On a stone saw, a long sheet cover keeps gritty water off the guide rail that lies on top of each side beam. This part carries the cover's inner wall along the whole beam, 3300 mm, and holds it 15 mm out from the beam's side. The beam is a welded steel tube 150 mm high, with corners rounded to 18 mm. The cover is 3 mm sheet; its lower edge lies 40 mm below the beam's top, and its eight M6 × 12 screws sit 23 mm below the top at 440 mm pitch, centred on the length. The load is splash and an occasional hand. We need 120 a year.

The cover needs a straight spacer with threads in it, so this is a plain 40 × 15 mm flat bar in S235, sawn to 3300 mm and welded to the beam. The 15 mm thickness is the stand-off itself, so no face needs machining.

The lower edge sits 10 mm below the screw line. That keeps it 7 mm above the cover's edge, out of sight. The beam's side is flat only up to 18 mm below its top, so the bar's lowest 15 mm lies on the flat and takes the weld. The rest backs the cover and ends 7 mm above the beam.

The eight M6 holes are tapped after welding, so that heat does not spoil the threads or their pitch. A 12 mm screw through 3 mm sheet engages 9 mm of thread and stops short of the tube.

The part in build123d (millimetres):

```python
"""Cover ledge. The screw line is y = 0 and +y points down on the machine; z = 0 lies on the beam's side."""

import itertools
from build123d import *

X, Y, Z = Vector(1, 0, 0), Vector(0, 1, 0), Vector(0, 0, 1)


def both(size, middle=0):
    return middle - size, middle + size


def row(count, pitch, middle=0):
    return tuple(middle + (k - (count - 1) / 2) * pitch for k in range(count))


def grid(*axes):
    return list(itertools.product(*(a if isinstance(a, tuple) else (a,) for a in axes)))


BEAM_L = 3300
LEDGE, LEDGE_H, LEDGE_EDGE = 15, 40, 10
COVER_SCREWS = row(8, 440)
DOWN = (Align.CENTER, Align.CENTER, Align.MAX)


def on(origin, normal=Z, across=None):
    """A place whose z is the normal and whose x lies across."""
    return Plane(Vector(origin), x_dir=(Y if abs(normal.X) > 0.5 else X) if across is None else across, z_dir=normal).location


def holes(points, d, depth, normal=Z):
    with Locations(*[on(p, normal) for p in points]):
        Cylinder(d / 2, depth, align=DOWN, mode=Mode.SUBTRACT)


def outline(corners, radius=0, plane=Plane.XY):
    turn = sum(a[0] * b[1] - a[1] * b[0] for a, b in zip(corners, corners[1:] + corners[:1]))
    with BuildSketch(plane) as sketch:
        Polygon(*(corners if turn > 0 else corners[::-1]), align=None)
        if radius:
            fillet(sketch.vertices(), radius)
    return sketch.sketch


def oblong(xs, ys, radius=0, plane=Plane.XY):
    return outline([(xs[0], ys[0]), (xs[1], ys[0]), (xs[1], ys[1]), (xs[0], ys[1])], radius, plane)


with BuildPart() as ledge:
    extrude(oblong(both(BEAM_L / 2), (LEDGE_EDGE - LEDGE_H, LEDGE_EDGE)), LEDGE)
    holes(grid(COVER_SCREWS, 0, LEDGE), 6, LEDGE)

result = ledge.part
```
